Satellite puck on a folding mast: design the piece between the two. Take the top of the mast arm as z 0, with y forward.

The arm ends in a pad, 17 x 14 mm, with a raised key 8 mm square and 1.5 high, and an M3 thread in its centre. The screw is an M3 x 6 with a 5.7 mm head, and must be put in from above before the puck goes on.

The puck is 50 mm in diameter and weighs 32 g. Its flat underside sits at z 22. It has two M2.5 threads, 5 mm deep, at x ±14, for 6 mm screws with 5 mm heads. Its 3 mm cable leaves the underside at y -14 through a grommet 4.4 mm across and 2.5 deep, and already has its plug on.

If the boat turns over on the beach, the puck may take 20 N sideways, 5.5 mm above its underside. Sun and salt spray. Three a year.

The cradle has to lift the puck 22 mm, stop it turning and leave a way for two sets of screws. At three a year, powder-printed PA12 gives this shape in one piece.

A square pocket, 8.3 mm wide, drops over the arm's key and fixes the heading. Above it a 2 mm floor takes the M3 screw, which goes in through a 6.5 mm hole in the dish. A window, 9.5 mm wide, lightens the stem and leaves two legs of 4.75 x 12 mm. At their foot, 20 N from ahead gives 20 x 24 / 228 mm³ = 2 MPa.

The dish widens to 40 mm across under the puck. At x ±14 it is 3 mm thick over recesses for the screw heads, so a 6 mm screw enters the puck by 3 mm.

The cable's slot is 5 mm wide and open at the aft rim. The cable can be laid in sideways, so its plug need not pass through.

The model, in CadQuery:

```python
"""Puck cradle. Here z counts from the mast's hinge, which lies 14 mm below the top of the arm."""

import cadquery as cq

ARM_TOP, WINDOW_Z, DISH_Z, PUCK_Z = 14, 17.5, 30, 36  # over the hinge
PUCK_SCREW_X = 14
PUCK_SCREW_Z = 33
PUCK_EXIT_Y, PUCK_GROMMET = -14, (4.4, 2.5)  # the cable leaves its underside
SIDES = (-1, 1)


def turned(profile, hole=0):
    """A solid of revolution about z from its outside (radius, z), with a bore."""
    points = [(hole / 2, profile[0][1]), *profile, (hole / 2, profile[-1][1])]
    return cq.Workplane("XZ").polyline(points).close().revolve(360, (0, 0, 0), (0, 1, 0))


def slab(size, radius=2):
    return cq.Workplane("XY").rect(size[0], size[1]).extrude(size[2]).edges("|Z").fillet(radius)


def level(z):
    return cq.Workplane("XY", origin=(0, 0, z))


screws = [(side * PUCK_SCREW_X, 0) for side in SIDES]

cradle = (
    slab((19, 12, DISH_Z - ARM_TOP + 1), 2)
    .translate((0, 0, ARM_TOP))
    .faces("<Z")
    .edges()
    .chamfer(1.2)
    .cut(level(WINDOW_Z).rect(9.5, 20).extrude(DISH_Z - WINDOW_Z))
    .union(turned([(12, DISH_Z), (15, DISH_Z + 2.5), (20, PUCK_Z - 1.2), (20, PUCK_Z)], 6.5))
    .cut(slab((8.3, 8.3, 1.5), 1).translate((0, 0, ARM_TOP)))
    .cut(level(ARM_TOP).circle(1.7).extrude(5))
    .cut(level(WINDOW_Z).circle(3.25).extrude(20))
    .cut(level(PUCK_SCREW_Z).pushPoints(screws).circle(2.8).extrude(-6))
    .cut(level(PUCK_SCREW_Z).pushPoints(screws).circle(1.45).extrude(6))
)

# the cable's way
width = PUCK_GROMMET[0] + 0.6
cradle = cradle.cut(
    level(DISH_Z).center(0, PUCK_EXIT_Y - 4).slot2D(8 + width, width, 90).extrude(PUCK_Z - DISH_Z)
)

result = cradle
```
